Two nested compression springs in an iron barrel help to carry a robot's arm. This part closes the barrel's mouth, takes the springs' thrust and holds the bush that guides the pull rod.

- Barrel: bore 218 mm; flange 240 mm square with its corners turned to 296 mm; eight M10 threads on a 260 mm circle, 9° either side of each diagonal.
- Springs: 210 mm outside with 23 mm wire, and 156 mm outside with 17 mm wire. Together they push with up to 19 kN, and must stay centred.
- Guide bush: 55.96 mm spigot, 52 mm long, under a 136 mm flange with four M8 screws on a 112 mm circle. The rod loads it sideways with up to 600 N.
- The barrel swings between cheeks 278 mm apart.
- Indoors; 200 a year.

One iron casting can be lid, spring seat and bush holder at once. Sand casting gives the steps almost free, and at 200 a year a simple pattern is enough.

The plate is 22 mm thick and follows the barrel's flange. Each corner takes a quarter of 19 kN about 36 mm inside its screws. On a section 152 mm wide that is 14 MPa.

Inside, three steps of 8 mm rise toward the springs. The first two are 162 and 120 mm across, 2 mm less than the springs' bores, and keep the coils apart. They are drafted, and stay as cast.

The rod must run true to the barrel, so two fits are machined: a 217.9 mm spigot, 4 mm deep, in the barrel's bore, and a 56 mm bore for the bush. The bush's seat is cut first and the lid is centred by it for the spigot. That bore is 42 mm long, which holds the bush square.

The springs are never slack. With the rod unpinned and right back they are still squeezed by about 70 mm and push with nearly 4 kN, but the lid's screws let go after 18 mm, and the lid would then fly off. So it goes on and comes off only under a press. The lid's shape doesn't tell that to someone with a key in hand, so a warning label of 100 x 40 mm is stuck on its painted outer face, above the bush's flange: "DANGER: loaded springs. Remove this lid only under a press." There are 52 mm between that flange and the lid's edge, and the label lies clear of the screws' heads, in sight of whoever reaches for them.

The model, in CadQuery:

```python
"""Balancer lid."""

import math
import cadquery as cq


def polar(r, angle):
    return r * math.cos(math.radians(angle)), r * math.sin(math.radians(angle))


def ring(r, count, first=0):
    return [polar(r, first + 360 * k / count) for k in range(count)]


def clusters(r, spread, middles=(30, 150, 270)):
    """Groups of holes on a circle, spread about the angles in middles."""
    return [polar(r, middle + a) for middle in middles for a in spread]


PITCHES = {3: 0.5, 4: 0.7, 5: 0.8, 6: 1, 8: 1.25, 10: 1.5, 12: 1.75, 16: 2, 24: 3}
CLEAR = {3: 3.4, 4: 4.5, 5: 5.5, 6: 6.6, 8: 9, 10: 11, 12: 13.5, 16: 17.5, 24: 26}
POINT = 0.3  # a 118 degree drill's point, in diameters
BARREL_D = 235
BARREL_WALL = 8.5
BARREL_BORE = BARREL_D - 2 * BARREL_WALL
LID, LID_CORNERS, LID_T = 240, 296, 22
LID_SPIGOT = (BARREL_BORE - 0.1, 4)  # it centres the guide on that bore
LID_SCREWS = clusters(130, (-9, 9), (45, 135, 225, 315))
SPRINGS = [(210, 23, 12, 736), (156, 17, 16, 724)]
SPRING_STEP = 8
GUIDE_D = 56
GUIDE_SCREWS = ring(56, 4)
GUIDE_THREAD, GUIDE_THREAD_DEPTH = 8, 18
SPRING_HUB_R = 42
SPRING_PILOTS = [*[outside / 2 - wire - 1 for outside, wire, *_ in SPRINGS], SPRING_HUB_R]
LEAD_IN = 0.8


def lathed(profile):
    """A half section of (radius, z) corners, revolved about the z axis."""
    return cq.Workplane("XZ").polyline(profile).close().revolve(360, (0, 0), (0, 1))


def cut_square(side, corners, thickness, taper):
    """A drafted square whose corners are turned off, from z = thickness down."""
    top = cq.Plane(origin=(0, 0, thickness), xDir=(1, 0, 0), normal=(0, 0, -1))
    square = cq.Workplane(top).rect(side, side).extrude(thickness, taper=taper)
    turned = cq.Workplane(top).circle(corners / 2).extrude(thickness, taper=taper)
    return square.intersect(turned)


def spring_steps(top):
    """A drafted pilot for each spring, and the hub, from z = top down."""
    corners = []
    for k, r in enumerate(SPRING_PILOTS):
        z = top - k * SPRING_STEP
        corners += [(r, z), (r, z - 3), (r - 0.5, z - SPRING_STEP)]
    steps = lathed([(0, top), *corners, (0, top - 3 * SPRING_STEP)])
    rims = [r - 0.5 for r in SPRING_PILOTS[:2]]
    return steps.edges().filter(
        lambda e: e.geomType() == "CIRCLE" and any(abs(e.radius() - r) < 0.01 for r in rims)
    ).fillet(1.5)


def tapped_hole(d, depth):
    """The room of a tapped hole, from z = 0 down. Threads are plain, at the major diameter."""
    r, pitch = d / 2, PITCHES[d]
    core = r - pitch / 2
    drilled = depth + 3 * pitch
    return lathed([(0, 0), (r, 0), (r, -depth), (core, -depth), (core, -drilled), (0, -drilled - 2 * POINT * core)])


spigot, deep = LID_SPIGOT
bottom = -deep - 3 * SPRING_STEP

lid = cut_square(LID, LID_CORNERS, LID_T, 1.5)
lid = lid.union(cq.Workplane("XY").circle(spigot / 2).extrude(-deep))
lid = lid.union(spring_steps(-deep))
lid = lid.cut(
    cq.Workplane("XY", origin=(0, 0, bottom)).circle((GUIDE_D + 8) / 2).extrude(SPRING_STEP, taper=5)
)

# guide bore, with its lead-in
r = GUIDE_D / 2
lid = lid.cut(lathed([(0, LID_T), (r + LEAD_IN, LID_T), (r, LID_T - LEAD_IN), (r, bottom), (0, bottom)]))

# barrel and guide screws
lid = lid.cut(cq.Workplane("XY").pushPoints(LID_SCREWS).circle(CLEAR[10] / 2).extrude(LID_T))
guide_hole = tapped_hole(GUIDE_THREAD, GUIDE_THREAD_DEPTH)
for x, y in GUIDE_SCREWS:
    lid = lid.cut(guide_hole.translate((x, y, LID_T)))

result = lid
```
